A breaker handle on the outside of a cabinet needs a printed marking on its front.
- It sits in a shallow recess of a chromed metal casting: 44 x 15.5 mm, corners of 1.5 mm radius, with a flat floor. It is 0.3 mm deep along its middle line but only 0.165 mm at its long edges, as the casting's face falls away at 1° to both sides.
- Hands, gloves and padlocks brush over it every time the handle is used.
- The cabinet is hosed down and may stand outdoors.
- It must go on by hand in seconds, without tools, and stay on for the life of the handle.
- 10,000 a year.

The marking has to survive water and rubbing, so I use polyester film with an adhesive back, cut on a steel-rule die. That tool is cheap enough for 10,000 a year.

The film is 0.1 mm thick, adhesive included. Along the middle of the recess its face lies 0.2 mm below the casting, and at the long edges still 0.065 mm. A film of 0.2 mm would stand 0.035 mm proud at the long edges, and a passing glove or shackle could catch it there.

At 43 x 14.5 mm it has 0.5 mm of play all round, enough to place it by hand without a jig. The corners have a 1 mm radius, because a sharp corner is where a film starts to peel.

CAD program (FreeCAD, mm):

```python
"""Label."""

import FreeCAD as App
import Part
from FreeCAD import Vector

LABEL_L = 43
LABEL_W = 14.5
LABEL_T = 0.1  # adhesive included; lies below the casting even at the recess's long edges
LABEL_R = 1

label = Part.makeBox(LABEL_L, LABEL_W, LABEL_T, Vector(-LABEL_L / 2, -LABEL_W / 2, 0))
upright = [
    e
    for e in label.Edges
    if abs(e.Vertexes[0].Z - e.Vertexes[1].Z) > LABEL_T / 2
]
result = label.makeFillet(LABEL_R, upright)

Part.show(result)
```
